Between a welded column and the slewing ring that it hangs from, we need a true seat. The column's top is a welded disc, 432 mm in diameter and 20 thick, not flat enough for a bearing, and not square to the axis at the column's foot. Shim packs of 0 to 2 mm will correct that.

The ring's lower face has a 330 mm bore and sixteen M10 bolts from above on a 374 mm circle. Inside the bore, the ring's other half stays 12 mm higher. On this seat also stand an encoder magnet on the axis (M10), a switch cam at 58 mm radius and, straight across the axis from it, a stop pin at 108 (both M16 x 1.5).

Load: 540 kg hanging, and 3.5 kN m of tilt. 120 a year, for a dry room; our mill takes one metre.

A loose disc can be milled where the tall column can't, so all accuracy goes into this one. It is laser-cut from 25 mm steel to the column's 432 mm.

Milling leaves a spigot 329.8 mm across and 3 high, which centres the ring, and a 22 mm flange around it with the sixteen M10 threads.

Twelve M10 screws on a 290 mm circle pull it onto the column over the shims. The tilt puts 4 × 3,500 / (12 × 0.29) = 4.0 kN on the worst one, and the weight 0.4 kN. Their heads are counterbored and end 1 mm below the spigot's face, clear of the ring; 14 mm of steel remain beneath them.

Magnet, cam and pin have threads right through. Four 9 mm holes hold the disc for milling and hang it for coating, with the ring's seat masked.

The model, in CadQuery:

```python
"""Head flange. The ring's seat is masked in coating."""

import cadquery as cq

CLEARANCE = 11  # M10, ISO 273 medium
COUNTERBORE = 18
LEAD_IN = 0.5
RING_PLAY = 0.2
SHIM_T = 1

SPIGOT = 3
RING_PLATE_T = 25
SWIVEL_RING_SPLIT = 330
SWIVEL_RING_OUTER_CIRCLE = 374
SWIVEL_OUTER_BOLT_M = 10
MAGNET_M = 10
RING_CAM_M, RING_CAM_R = 16, 58
FLANGE_PIN_M, SWIVEL_PIN_R = 16, 108
FLANGE_D = 432
FLANGE_T = RING_PLATE_T - SPIGOT
FLANGE_PILOT = SWIVEL_RING_SPLIT - RING_PLAY
HEAD_SCREW_CIRCLE = 290
HEAD_SCREW_SEAT = 15 - FLANGE_T - SHIM_T
FIXTURE_D, FIXTURE_CIRCLE = 9, 200  # holes by which plates are held for milling and hung for coating

flange = (
    cq.Workplane("XY")
    .circle(FLANGE_D / 2)
    .extrude(-FLANGE_T)
    .faces(">Z")
    .workplane()
    .circle(FLANGE_PILOT / 2)  # in the slewing ring
    .extrude(SPIGOT)
    .faces(">Z")
    .edges()
    .chamfer(LEAD_IN)
)

result = (
    flange.faces(">Z")
    .workplane()
    # Head screws
    .polarArray(HEAD_SCREW_CIRCLE / 2, 15, 360, 12)
    .cboreHole(CLEARANCE, COUNTERBORE, SPIGOT - HEAD_SCREW_SEAT)
    # Swivel flange bolts
    .polarArray(SWIVEL_RING_OUTER_CIRCLE / 2, 11.25, 360, 16)
    .hole(SWIVEL_OUTER_BOLT_M)
    # Encoder magnet, cam and flange stop pin
    .pushPoints([(0, 0)])
    .hole(MAGNET_M)
    .pushPoints([(RING_CAM_R, 0)])
    .hole(RING_CAM_M)
    .pushPoints([(-SWIVEL_PIN_R, 0)])
    .hole(FLANGE_PIN_M)
    .polarArray(FIXTURE_CIRCLE / 2, 45, 360, 4)
    .hole(FIXTURE_D)
)
```
